A glass storage jar is sealed by a flat ring of the common 97 × 70 mm size, which is also the size sold as a spare. It stays on the lid's 71 mm spigot, in a seat 2.2 mm high between a flat flange and a small bead, and comes off by hand for washing. The jar's rim, rounded to a 4 mm radius and 76 to 92 mm across, presses into it with about 240 N, may have dips of up to 0.2 mm, and must hold a vacuum that the user can break by hand; the ring touches food, sees fridge to boiling water, and 500,000 a year go out with new jars.

With only 240 N spread over the rim's 264 mm contact circle, 0.9 N/mm, the ring has to be soft to follow dips of 0.2 mm. I choose food-grade natural rubber of about 40 Shore A. It is 2 mm thick, which fits the 2.2 mm seat.

The 70 mm bore stretches by 1.4% over the 71 mm spigot. That keeps the ring behind the bead, and it still peels off by hand.

To break a vacuum the user needs something to pull, so a tab stands 8 mm out from the edge. It tapers from 22 mm wide at its root to 13 mm at its tip, and its corners are rounded to 4 mm.

Everything has one thickness, so a single stroke of a steel-rule die cuts outline, tab and bore from cured sheet, with no mould to pay for. How well a dry ring closes the deepest dips still has to be tested.

The part in CadQuery (millimetres):

```python
"""Sealing ring."""

from math import sqrt
import cadquery as cq

RING_OD = 97
RING_ID = 70
RING_T = 2
TAB_ROOT = 22
TAB_TIP = 13
TAB_OUT = 8
TAB_R = 4

root, tip = sqrt(RING_OD**2 - TAB_ROOT**2) / 2, RING_OD / 2 + TAB_OUT
ring = (
    cq.Workplane("XY")
    .moveTo(root, -TAB_ROOT / 2)
    .lineTo(tip, -TAB_TIP / 2)
    .lineTo(tip, TAB_TIP / 2)
    .lineTo(root, TAB_ROOT / 2)
    .threePointArc((-RING_OD / 2, 0), (root, -TAB_ROOT / 2))
    .close()
    .extrude(RING_T)
    .edges("|Z")
    .fillet(TAB_R)
    .faces(">Z")
    .workplane(origin=(0, 0, RING_T))
    .hole(RING_ID)
)

result = ring
```
